Please design the cap that closes a pipette's handle, holds its controls and hangs it on a stand. Datum: handle axis at the flat top, y rearward, mm.

- Handle: 29.4 wide, rim from y −14.4 to 33, falling 0.6° behind the axis and curving down on a 17 radius past y 30, trim to −16.1. Catch faces at x ±12.3 above grooves reaching ±13, roofs at z −7.3. A boss for a 2 × 5 screw at y 26.3, top z −0.5.
- Stand rail: 17 radius from y 30; pulls 45 N upward at y 38.
- Encoder on the axis: body 12 × 12 × 7.5 below, Ø9 bush 5 long, 2 thick nut. A wheel turns above z 3.
- Its board: top at z −7.5, 2 × 5 screws at (±6.8, 10.5).
- USB-C plug 12.35 × 6.5 at y 17.3; Ø1 reset pin at y 12.2.
- Soft cover over both: 16 × 11 × 1.2, centred at y 16.5, with 3 wide straps to Ø1.8 pegs at (±4.6, 25.3).

Ethanol wipes; 20,000 a year.

The wheel above leaves 3 mm, so the plate is 2.5 thick. It is injection moulded in PC-ABS, tough enough for a hook and for snap arms. The plate curves down at the rear into the hook, following the rail's 17 radius.

Levering on the front rim, the 45 N pull puts 45 × 52.4 / 40.7 = 58 N on the rear screw. That is why a screw, not a third snap, sits next to the hook. The port opening and the cover's recess thin the plate just ahead of it, so two ribs 2.5 deep run past the port.

The side arms are 7.5 long and about 1.2 thick at the root. They bend 0.6 to pass the catch faces: 1.5 × 1.2 × 0.6 / 7.5² = 1.9% strain, once. Two slides in the tool free their barbs.

Two posts 7.5 long carry the board, and a tube guides the reset pin. The underside is flat round the bush so the encoder seats square.

CAD program (CadQuery, mm):

```python
"""Top cap."""

import math

import cadquery as cq

SIDES = (-1, 1)
DRAFT = 0.7
PILOT_D, CLEAR_D, BOSS_D, COUNTERBORE_D = 1.6, 2.2, 4.2, 4.2
TOP = 108
HANDLE = [  # height, half width, depth to the front, depth to the rear, fullness
    (0, 12.3, 12.3, 12.3, 0.56),
    (18, 13, 13.2, 14, 0.59),
    (36, 13.6, 14, 16, 0.61),
    (54, 14, 14.3, 17.5, 0.62),
    (72, 14.4, 14.4, 18.5, 0.62),
    (90, 14.6, 14.4, 22, 0.62),
    (TOP, 14.7, 14.4, 33, 0.62),
]
FASCIA_OUT = 1.7
CAP_T, CAP_HALF, CAP_EDGE_R = 2.5, 15.3, 1.5
CAP_TAIL = [(CAP_HALF, 0), (14.5, 11), (13, 22), (11.1, 33), (9, 40.5), (5.5, 44.2), (0, 45)]
HOOK_Y, HOOK_R = 30, 17
CAP_LOWER_R = 0.6  # rounds the rim's lower edge, and with it the hook's end
SNAP_W = 5
SNAP_T = 1.1
BARB = 0.8
BARB_H = 2
SIDE_SNAP_X, SIDE_SNAP_L = 12.1, 7.5
CAP_SCREW_Y, CAP_PAD, CAP_FLOOR = 26.3, 0.5, 1  # the screw that ties the hook to the rear shell
PORT_Y, PORT_W, PORT_L = 17.3, 13, 7  # takes a USB-C plug's overmould, 12.35 x 6.5
COVER_Y = 16.5
COVER_W = 16
COVER_L = 11
COVER_T = 1.2
TETHER_X = 4.6
TETHER_Y = 25.3
TETHER_W = 3
ANCHOR_D = 1.8
RESET_Y, RESET_D = 12.2, 1.2  # under the port cover
RIM_DRAFT = 0.6  # of the rear shell's rim, which the cap's underside follows
ENCODER_W = 12
ENCODER_H = 7.5
BUSH_D = 9
TOP_SCREWS = [(-6.8, 10.5), (6.8, 10.5)]


def under_cap(lift):
    """All that lies below the cap's underside, raised by lift: flat over the handle, and curved down into the hook."""
    radius = HOOK_R + lift

    def on_hook(angle):
        a = math.radians(angle)
        return HOOK_Y + radius * math.cos(a), lift - radius + radius * math.sin(a)

    end = on_hook(20)
    return (
        cq.Workplane("YZ")
        .moveTo(-60, lift)
        .lineTo(HOOK_Y, lift)
        .threePointArc(on_hook(55), end)
        .lineTo(80, end[1])
        .lineTo(80, -120)
        .lineTo(-60, -120)
        .close()
        .extrude(60, both=True)
    )


def snap_arm(length):
    """An arm that hangs from z = 0, with its barbed face on x = 0 and its barb toward +x."""
    return (
        cq.Workplane("XZ")
        .polyline([
            (-SNAP_T - 0.2, 0.5),
            (-SNAP_T + 0.1, -length - BARB_H),
            (-0.1, -length - BARB_H),
            (BARB, -length - 0.4),
            (BARB, -length),
            (0, -length),
            (-0.1, 0.5),
        ])
        .close()
        .extrude(SNAP_W / 2, both=True)
    )


def cover_outline(play=0):
    """The port cover with its two tethers, or its recess in the cap."""
    tethers = (
        cq.Workplane("XY")
        .pushPoints([(s * TETHER_X, TETHER_Y - 3) for s in SIDES])
        .slot2D(6 + TETHER_W + play, TETHER_W + play, 90)
        .extrude(COVER_T)
    )
    return (
        cq.Workplane("XY", origin=(0, COVER_Y, 0))
        .box(COVER_W + play, COVER_L + play, COVER_T, centered=(True, True, False))
        .edges("|Z")
        .fillet(1.8)
        .union(tethers)
    )


front, full = -HANDLE[-1][2] - FASCIA_OUT, HANDLE[-1][4]
half = (
    cq.Workplane("XY", origin=(0, 0, -12))
    .bezier([(0, front), (full * CAP_HALF + 1, front), (CAP_HALF + 0.4, full * front - 1), (CAP_HALF, 0)])
    .spline(CAP_TAIL, tangents=[(-0.04, 1), (-1, 0)])
    .wire()
    .val()
)
outline = cq.Wire.combine([half, half.mirror("YZ")])[0]
face = cq.Face.makeFromWires(outline).clean()  # joins the halves into smooth curves

cap = (
    cq.Workplane(obj=cq.Solid.extrudeLinear(face, cq.Vector(0, 0, 20)))
    .intersect(under_cap(CAP_T))
    .edges()
    .filter(lambda e: e.Center().z > -8 and e.geomType() != "LINE")
    .fillet(CAP_EDGE_R)
    .cut(under_cap(0).intersect(under_cap(0).rotate((0, 0, 0), (1, 0, 0), -RIM_DRAFT)))
    .edges("<Z")
    .fillet(CAP_LOWER_R)
)

# a flat seat
cap = cap.cut(cq.Workplane("XY", origin=(0, 0, -0.5)).box(ENCODER_W + 1, ENCODER_W + 1, 1))

snap = snap_arm(SIDE_SNAP_L).translate((SIDE_SNAP_X, 0, 0))
cap = cap.union(snap).union(snap.rotate((0, 0, 0), (0, 0, 1), 180))

# ribs carry the hook's load past the port
cap = cap.union(
    cq.Workplane("XY")
    .pushPoints([(s * (PORT_W / 2 + 0.9), PORT_Y - 1) for s in SIDES])
    .rect(1.3, 11.5)
    .extrude(-2.5, taper=1)
)

cap = cap.union(cq.Workplane("XY", origin=(0, CAP_SCREW_Y, 0)).circle(BOSS_D / 2 + 0.9).extrude(-CAP_PAD))
cap = (
    cap.copyWorkplane(cq.Workplane("XY", origin=(0, 0, CAP_T)))
    .pushPoints([(0, CAP_SCREW_Y)])
    .cboreHole(CLEAR_D, COUNTERBORE_D, CAP_T + CAP_PAD - CAP_FLOOR)
)

cap = cap.union(
    cq.Workplane("XY").pushPoints(TOP_SCREWS).circle(BOSS_D / 2 + 0.1).extrude(-ENCODER_H, taper=DRAFT)
)
# guides the pin to the reset switch
cap = cap.union(
    cq.Workplane("XY").pushPoints([(0, RESET_Y)]).circle(RESET_D / 2 + 0.95).extrude(-4.5, taper=DRAFT)
)
cap = cap.cut(
    cq.Workplane("XY", origin=(0, 0, -ENCODER_H))
    .pushPoints(TOP_SCREWS)
    .circle(PILOT_D / 2 + 0.04)
    .pushPoints([(0, RESET_Y)])
    .circle(RESET_D / 2 + 0.1)
    .extrude(ENCODER_H - 0.5, taper=DRAFT)
)

cap = cap.cut(
    cq.Workplane("XY")
    .circle(BUSH_D / 2 + 0.15)
    .pushPoints([(0, RESET_Y)])
    .circle(RESET_D / 2)
    .pushPoints([(s * TETHER_X, TETHER_Y) for s in SIDES])
    .circle(ANCHOR_D / 2)
    .extrude(3, both=True)
)
cap = cap.cut(cq.Workplane("XY", origin=(0, PORT_Y, 0)).box(PORT_W, PORT_L, 6).edges("|Z").fillet(2))
cap = cap.cut(cover_outline(0.3).translate((0, 0, CAP_T - COVER_T)))

result = cap
```
